Weld dust must not pass between the shoulder casting and its printed nylon side covers. There are two per robot, left and right, so 400 seals a year.

With x from the waist axis and z from the table, the joint's edge follows tangent arcs (x, z, radius; minus is hollow): (−48, 180, 9), (51, 180, 9), (48, 303, 12), (92, 350, −50), (−28, 385, 56), (−127, 300, −70). Only the two lower corners differ: there the joint is square, with its corners at (−57, 171) and (60, 171).

The cover stands 1 mm off the casting on round feet, 5.5 mm across, at (−28, 438), (−65.5, 347.5), (−50, 300), (−34, 179), (48, 179) and (30.5, 368). Its wall is 2.5 mm thick, 5.3 mm along the bottom of the joint, and it is limp: up to 190 mm lie between screws. Covers come off for service and go back on the same seal.

A limp cover rules out solid rubber, which would lift it between the screws. Closed-cell silicone sponge, 1.5 mm thick, is squeezed by a third in the 1 mm gap. At about 0.035 MPa, it pushes back with only 0.08 N/mm where the 2.5 mm wall covers 2.2 mm of the band, and with 0.13 N/mm along the bottom, where the thicker wall covers all 3.7 mm.

The band starts 0.3 mm inside the joint's edge, so it doesn't stick out, and reaches 4 mm in, past the 2.5 mm cover wall. It rounds off the two square corners, but at least 1.2 mm of it stays under the wall there. Round each foot it widens to a pad of 4.6 mm radius with a 5.5 mm hole. The feet then locate the seal without glue.

At the top screw the hole just reaches the outer edge. There the pad carries the seal round the inner side, 1.85 mm wide. On the left the casting is milled away for the shoulder drive's flange. A fully round pocket, 50.5 mm from the shoulder's axis at (−28, 385), would leave the pad's inner side, 48.4 to 50.25 mm from that axis, nothing to press on: only the foot's dry contact would keep dust out. So the casting's designer is asked to give this pocket a flat 48 mm above the axis, which leaves the screw's boss whole under the pad, and the drive's designer to give the flange, 50 mm in radius, a flat at 47.5 mm. The left seal needs both, and as yet pocket and flange are drawn fully round.

Laser cutting from sheet needs no die, and the flat shape turns over to suit either side.

CAD program (FreeCAD, mm):

```python
"""Shoulder gasket, drawn flat: x is from the waist axis, y is the height above the table (the brief's z), and the thickness runs along z."""

import math
import FreeCAD as App
import Part
from FreeCAD import Vector

J2_AHEAD, J2_HEIGHT = 28, 385
J2 = (-J2_AHEAD, J2_HEIGHT)
SPONGE_SHEET = 1.5
COVER_FOOT = 5.5
YOKE_FOOT = 170
CHEEK_R = 56
YOKE_FRONT = -57
YOKE_REAR = 60
CHEEK = [(YOKE_FRONT + 9, 159, 9), (YOKE_REAR - 9, 159, 9), (YOKE_REAR - 12, 303, 12), (92, 350, -50), (*J2, CHEEK_R), (YOKE_FRONT - 70, 300, -70)]
SHOULDER_SCREWS = [(-J2_AHEAD, 438), (-65.5, 347.5), (-50, 300), (-34, 179), (48, 179), (30.5, 368)]  # the first is the top one, just outside the shoulder drive's flange


def turned(vector, angle):
    return App.Rotation(Vector(0, 0, 1), angle).multVec(vector)


def bends(corners, inset=0):
    """For each corner circle: where the outline meets it, the middle of its arc, and where it leaves."""
    rings, normals, found = [(Vector(u, v, 0), r - inset) for u, v, r in corners], [], []
    for (a, ra), (b, rb) in zip(rings, rings[1:] + rings[:1]):
        normals.append(turned((b - a).normalize(), -math.degrees(math.acos((ra - rb) / (b - a).Length))))
    for (centre, r), before, after in zip(rings, normals[-1:] + normals, normals):
        turn = math.degrees(math.atan2(after.y, after.x) - math.atan2(before.y, before.x))
        turn = turn % 360 if r > 0 else -(-turn % 360)
        found.append((centre + before * r, centre + turned(before, turn / 2) * r, centre + after * r))
    return found


def outline(corners, inset=0):
    arcs, edges = bends(corners, inset), []
    for arc, following in zip(arcs, arcs[1:] + arcs[:1]):
        edges += [Part.Arc(*arc).toShape(), Part.makeLine(arc[2], following[0])]
    return Part.Wire(edges)


corners = [(u, max(v, YOKE_FOOT + 1 + r), r) for u, v, r in CHEEK]
screws = SHOULDER_SCREWS
hole = COVER_FOOT
thick = SPONGE_SHEET

sheet = Part.Face(outline(corners, 0.3)).extrude(Vector(0, 0, thick))

# the opening leaves a pad around each screw
opening = Part.Face(outline(corners, 4)).extrude(Vector(0, 0, thick))
for x, y in screws:
    opening = opening.cut(Part.makeCylinder(4.6, thick, Vector(x, y, 0)))
sheet = sheet.cut(opening)

for x, y in screws:
    sheet = sheet.cut(Part.makeCylinder(hole / 2, thick, Vector(x, y, 0)))

result = sheet.removeSplitter()
Part.show(result)
```
